The rear shield of a servo motor (1,500 a year) carries the rear bearing, loaded with 65 N, the resolver and, above a removable cover, both connectors. From the housing's rear face, z = 0, rearward, angles seen from behind, it meets a 75 bore, M4 threads on an 83 circle at 58, 122, 212 and 328 degrees and a 3.1 dowel hole at radius 40.4, 135 degrees; a sliding 32 x 10 bearing from z = -4 with 2 mm for a spring behind; a turnable resolver, rim 36.83 x 3, from z = 11; a cover from z = 13, reaching 28.05 above the axis, with M4 screws on an 83 circle at 34.5, 145.5, 235.5 and 304.5 degrees and 3.1 dowel holes at radius 40.4, 225 and 315 degrees; and a closing plate at z = 59.1, over a gasket squeezed to 1 mm, with M4 screws 38.75 to each side and 35 above the axis. Connectors sit at z = 33.6, 19.75 right and 22.5 left, with 33.3 and 27 bodies and M3 screws on 31.75 and 26.97 squares; a 17 mm spacer on the shaft turns where it passes through and the resolver's 20 mm rotor, which must not rub, right behind it from z = 11, the protective earth's lug needs an M4 screw on metal bare of paint, and splashes must stay out.

Connectors that stay put while the cover comes off belong on the shield itself, so shield and connector block are one A356 casting from a permanent mould. The block overhangs to the rear as a hood, open below and behind for the leads. Its roof is about 10 thick at the connector pad, and the M3 holes end at least 1.8 short of the inside.

Spigot and bearing seat are turned in one chucking, so they run true. The seat is 32.02, which lets the outer ring slide, and its floor leaves the 2 mm for the spring. A 24 hole passes the rotor parts. The resolver turns in a 36.87 recess, 2 deep.

The web is 7 thick. The three resolver clamp holes go about 8 deep, so each stands on a rib. Two 9 mm holes take the leads, and an M4 thread through the web holds the earth lug, on a spot masked from the paint. An O-ring on the spigot seals the housing, and the shield's own screw heads get counterbores with room for sealing washers.

CAD program (CadQuery, mm):

```python
"""Rear shield."""

from math import cos, radians, sin, tan
import cadquery as cq

FRAME = 89
BODY_LENGTH = 165
FIN_SPAN = 56.5  # width of each side between its cut-back corners; half of it is also the height of the block's underside
BAND_LAND = 33.8  # the 45 degree land of each corner ends this far out on this shield's band
LEAD_IN = 0.5
DRAFT, SKIN_DRAFT, CAST_R = 2, 1, 2  # in pockets, on the outside, inside corners
M3_DRILL = 2.5
M4_CLEAR = 4.5
M4_DRILL = 3.3
M3_TAP_DEPTH, M3_DRILL_DEPTH = 6.2, 7.5
M4_TAP_DEPTH, M4_DRILL_DEPTH = 10, 12.5
DOWEL_D = 3
DOWEL_RADIUS = 40.4
DOWEL_HOLE_DEPTH = 6.5
DOWEL_DRILL, DOWEL_DRILL_DEPTH = 2.8, 7
REAR_DOWEL_ANGLE = 135
COVER_DOWEL_ANGLES = (225, 315)
FLANGE_T = 10.9
HOLE_CHAMFER = 0.3
SPIGOT_L, SPIGOT_PLAY, SPIGOT_INSIDE_D = 6, 0.04, 65
ORING_GROOVE_W, ORING_GROOVE_DEPTH, ORING_AT = 2, 1.2, 3
HOUSING_L, BAND_L = 92, 13
X_SHIELD = FLANGE_T + HOUSING_L
REAR_SCREW_PCD, REAR_SCREW_ANGLES = 83, (58, 122, 212, 328)
REAR_CBORE_D, REAR_CBORE = 7.5, 5.5
SHIELD_WEB, REAR_BOSS_D, SHIELD_RIB_T, SHIELD_HOLE_D = 7, 41, 7, 24
WIRE_HOLE_D, EARTH_ANGLE, WEB_RADIUS = 9, -10, 26.5
PHASE_HOLE_ANGLE, SWITCH_HOLE_ANGLE = 55, 125  # the 460 V and the 24 V leads have a grommet each
BLOCK_TOP, PAD_H, PAD_W, PAD_L, PAD_SETBACK, PAD_R = 49, 2, 84, 40, 0.6, 2
EDGE_R = 1
BLOCK_ROOT_R = 3  # a cast fillet at the foot of its front face
BLOCK_WALL, BLOCK_FRONT_WALL, BLOCK_CEILING, BLOCK_INSIDE_R = 12, 4, 41.5, 3
BLOCK_SCREW = (38.75, 35)
GASKET_GAP = 1
STOP_D = 6.5
PLATE_T = 3
X_PLATE = BODY_LENGTH - PLATE_T
X_BLOCK_END = X_PLATE - GASKET_GAP
COVER_SCREW_PCD, COVER_SCREW_ANGLES = 83, (34.5, 145.5, 235.5, 304.5)
REAR_BEARING = (12, 32, 10, 18.4)  # 6201
REAR_SEAT_D = REAR_BEARING[1] + 0.02  # G6: the outer ring slides under the wave washer
X_REAR_BEARING = X_SHIELD - 4
X_REAR_BEARING_END = X_REAR_BEARING + REAR_BEARING[2]
WAVE_ROOM = 2
STATOR_D = 75
RESOLVER_SEAT_D = 36.87
RESOLVER_SEAT = 2
CLAMP_PCD, CLAMP_ANGLES = 43, (30, 150, 270)
X_CONNECTORS = 136.5
POWER = dict(y=19.75, shell=34.9, base=39.7, holes=31.75, body=33.3, pins=18, pin=1.6, barrel=2.6)  # shell size 22; size 16 contacts, for 20 to 16 AWG
FEEDBACK = dict(y=-22.5, shell=28.6, base=33.3, holes=26.97, body=27, pins=13, pin=1, barrel=2)  # shell size 18; size 20 contacts, for 24 to 20 AWG
BODY_PLAY = 1
Z_PAD = BLOCK_TOP + PAD_H


def polar(radius, angle):
    return radius * cos(radians(angle)), radius * sin(radians(angle))


def square(side):
    return [(u * side / 2, v * side / 2) for u, v in ((1, 1), (-1, 1), (-1, -1), (1, -1))]


REAR_SCREWS = [polar(REAR_SCREW_PCD / 2, a) for a in REAR_SCREW_ANGLES]
COVER_SCREWS = [polar(COVER_SCREW_PCD / 2, a) for a in COVER_SCREW_ANGLES]
BLOCK_SCREWS = [(side * BLOCK_SCREW[0], BLOCK_SCREW[1]) for side in (1, -1)]
CLAMP_SCREWS = [polar(CLAMP_PCD / 2, a) for a in CLAMP_ANGLES]
REAR_DOWEL = polar(DOWEL_RADIUS, REAR_DOWEL_ANGLE)
COVER_DOWELS = [polar(DOWEL_RADIUS, a) for a in COVER_DOWEL_ANGLES]
WIRE_HOLES, EARTH_SCREW = [polar(WEB_RADIUS, a) for a in (PHASE_HOLE_ANGLE, SWITCH_HOLE_ANGLE)], polar(WEB_RADIUS, EARTH_ANGLE)
RECEPTACLE_SCREWS = [(X_CONNECTORS + u, r["y"] + v) for r in (POWER, FEEDBACK) for u, v in square(r["holes"])]


def turned(points):
    """A solid of revolution about z from its half section, as (diameter, z)."""
    return cq.Workplane("XZ").polyline([(d / 2, z) for d, z in points]).close().revolve(360, (0, 0, 0), (0, 1, 0))


def blind_hole(d, depth, drill, drill_depth):
    """A tapped or reamed hole with its drilled lead and point, from z = 0 down."""
    point = drill / 2 / tan(radians(70))
    return turned([(0, 0), (d, 0), (d, -depth), (drill, -depth), (drill, -drill_depth), (0, -drill_depth - point)])


def m3_hole():
    return blind_hole(3, M3_TAP_DEPTH, M3_DRILL, M3_DRILL_DEPTH)


def m4_hole():
    return blind_hole(4, M4_TAP_DEPTH, M4_DRILL, M4_DRILL_DEPTH)


def dowel_hole(d):
    return blind_hole(d, DOWEL_HOLE_DEPTH, DOWEL_DRILL, DOWEL_DRILL_DEPTH)


def on_face(z):
    """A workplane across the axis, facing the rear."""
    return cq.Workplane("XY", origin=(0, 0, z))


def on_pad():
    """The top of the shield's connector pad, in (x, y) of the motor, with z pointing up out of it."""
    return cq.Workplane("ZX", origin=(0, Z_PAD, -X_SHIELD))


def placed(tool, plane, points):
    """Copies of a tool at points of a workplane."""
    return plane.pushPoints(points).eachpoint(lambda loc: tool.val().moved(loc), True)


def body_outline(land):
    """The square of the frame with its corners cut back for the mounting bolts."""
    a, b, c = FRAME / 2, FIN_SPAN / 2, land
    corner = [(a, b), (c, b), (b, c), (b, a)]
    points = corner + [(-y, x) for x, y in corner] + [(-x, -y) for x, y in corner] + [(y, -x) for x, y in corner]
    return cq.Sketch().polygon([*points, points[0]])


def spigot_section(seat_d, face, way):
    """Outside of a spigot with O-ring groove and lead-in, from the end face at z = face outward."""
    d, groove = seat_d - SPIGOT_PLAY, seat_d - 2 * ORING_GROOVE_DEPTH
    near, far = ORING_AT - ORING_GROOVE_W / 2, ORING_AT + ORING_GROOVE_W / 2
    steps = [(d, 0), (d, near), (groove, near), (groove, far), (d, far), (d, SPIGOT_L - LEAD_IN), (d - 2 * LEAD_IN, SPIGOT_L)]
    return [(dia, face + way * z) for dia, z in steps]


def shield_pockets():
    """Drafted pockets between the bearing boss, its ribs and the spigot, open to the front."""
    top = SPIGOT_L + 2
    first = CLAMP_ANGLES[0]
    # drawn with the first rib along x, then turned into place
    mouth = cq.Sketch().circle(SPIGOT_INSIDE_D / 2).circle(REAR_BOSS_D / 2, mode="s")
    for angle in CLAMP_ANGLES:
        mouth.push([polar(FRAME / 2, angle - first)]).rect(FRAME, SHIELD_RIB_T, angle=angle - first, mode="s")
    mouth.reset().vertices().fillet(CAST_R + 1).reset()
    return (
        on_face(-top)
        .placeSketch(mouth)
        .extrude(top + BAND_L - SHIELD_WEB, taper=DRAFT)
        .edges(">Z")
        .fillet(CAST_R)
        .rotate((0, 0, 0), (0, 0, 1), first)
    )


def block_room():
    """The wiring room of the connector block, open below and to the rear."""
    mouth = X_BLOCK_END - X_SHIELD + 2
    outline = cq.Sketch().rect(FRAME - 2 * BLOCK_WALL, 2 * BLOCK_CEILING).vertices().fillet(BLOCK_INSIDE_R + 1.5).reset()
    return (
        on_face(mouth)
        .placeSketch(outline)
        .extrude(BAND_L + BLOCK_FRONT_WALL - mouth, taper=DRAFT)
        .edges("<Z")
        .fillet(CAST_R)
    )


def band_body():
    """The plain band as cast: it narrows toward the front from its rear face."""
    outline = body_outline(BAND_LAND).vertices().fillet(EDGE_R).reset()
    return on_face(BAND_L).placeSketch(outline).extrude(-BAND_L, taper=SKIN_DRAFT)


def block_body(end, underside, top):
    """The connector block as cast: it narrows toward the rear from its rounded front edges."""
    front = FRAME / 2
    rear = front - (end - BAND_L) * tan(radians(SKIN_DRAFT))
    return (
        cq.Workplane("XZ", origin=(0, underside, 0))
        .polyline([(-front, BAND_L), (front, BAND_L), (rear, end), (-rear, end)])
        .close()
        .extrude(underside - top)
        .edges("|Y")
        .edges("<Z")
        .fillet(EDGE_R)
    )


def block_root():
    """The fillet that joins the block's front face to the tops of the band's side arms, and closes the wall between them."""
    sweep = 90 - SKIN_DRAFT
    leg = BLOCK_ROOT_R * tan(radians(sweep / 2))
    (u_mid, v_mid), (u_end, _) = polar(BLOCK_ROOT_R, 90 + sweep / 2), polar(BLOCK_ROOT_R, 90 + sweep)
    return (
        cq.Workplane("YZ", origin=(0, FIN_SPAN / 2, BAND_L))
        .moveTo(leg, 0)
        .threePointArc((leg + u_mid, v_mid - BLOCK_ROOT_R), (leg + u_end, -leg))
        .lineTo(-leg, -leg)
        .lineTo(-leg, 0)
        .lineTo(0, 0)  # the cover's room
        .lineTo(0, leg)
        .lineTo(leg, leg)
        .close()
        .extrude((FRAME - EDGE_R) / 2, both=True)
    )


seat_d, seat_floor = REAR_SEAT_D, X_REAR_BEARING_END + WAVE_ROOM - X_SHIELD
block_end = X_BLOCK_END - X_SHIELD

# connector block with its pad
part = block_body(block_end, FIN_SPAN / 2, BLOCK_TOP).cut(block_room())
part = part.union(
    cq.Workplane("XZ", origin=(0, Z_PAD, BAND_L + PAD_SETBACK + PAD_L / 2))
    .rect(PAD_W, PAD_L)
    .extrude(PAD_H)
    .edges("|Y")
    .fillet(PAD_R)
)

# band and spigot
part = part.union(band_body()).union(block_root())
part = part.union(turned([(0, 0), *spigot_section(STATOR_D, 0, -1), (0, -SPIGOT_L)]))
part = part.cut(shield_pockets())

# bearing seat, shaft hole and resolver seat
resolver_floor = BAND_L - RESOLVER_SEAT
part = part.cut(turned([
    (0, -SPIGOT_L), (seat_d + 2 * LEAD_IN, -SPIGOT_L), (seat_d, LEAD_IN - SPIGOT_L), (seat_d, seat_floor), (SHIELD_HOLE_D, seat_floor), (SHIELD_HOLE_D, resolver_floor),
    (RESOLVER_SEAT_D, resolver_floor), (RESOLVER_SEAT_D, BAND_L - HOLE_CHAMFER), (RESOLVER_SEAT_D + 2 * HOLE_CHAMFER, BAND_L), (0, BAND_L),
]))

# holes through the band
for points, d in ((REAR_SCREWS, M4_CLEAR), ([*COVER_SCREWS, EARTH_SCREW], 4), (WIRE_HOLES, WIRE_HOLE_D)):
    part = part.cut(on_face(0).pushPoints(points).circle(d / 2).extrude(BAND_L))
for points, front_wall in ((REAR_SCREWS[:2], BLOCK_FRONT_WALL + CAST_R), (REAR_SCREWS[2:], 0)):
    part = part.cut(on_face(BAND_L - REAR_CBORE).pushPoints(points).circle(REAR_CBORE_D / 2).extrude(REAR_CBORE + front_wall))
part = part.cut(placed(m3_hole(), on_face(BAND_L), CLAMP_SCREWS))
part = part.cut(dowel_hole(DOWEL_D).rotate((0, 0, 0), (1, 0, 0), 180).translate((*REAR_DOWEL, 0)))
part = part.cut(placed(dowel_hole(DOWEL_D), on_face(BAND_L), COVER_DOWELS))

# stops for the closing plate, and holes in the block
part = part.union(on_face(block_end).pushPoints(BLOCK_SCREWS).circle(STOP_D / 2).extrude(GASKET_GAP))
part = part.cut(placed(m4_hole(), on_face(block_end + GASKET_GAP), BLOCK_SCREWS))
for receptacle in (POWER, FEEDBACK):
    part = part.cut(
        on_pad()
        .pushPoints([(X_CONNECTORS, receptacle["y"])])
        .circle((receptacle["body"] + BODY_PLAY) / 2)
        .extrude(-(Z_PAD - BLOCK_CEILING + 2 * BLOCK_INSIDE_R))
    )
part = part.cut(placed(m3_hole(), on_pad(), RECEPTACLE_SCREWS))

result = part
```
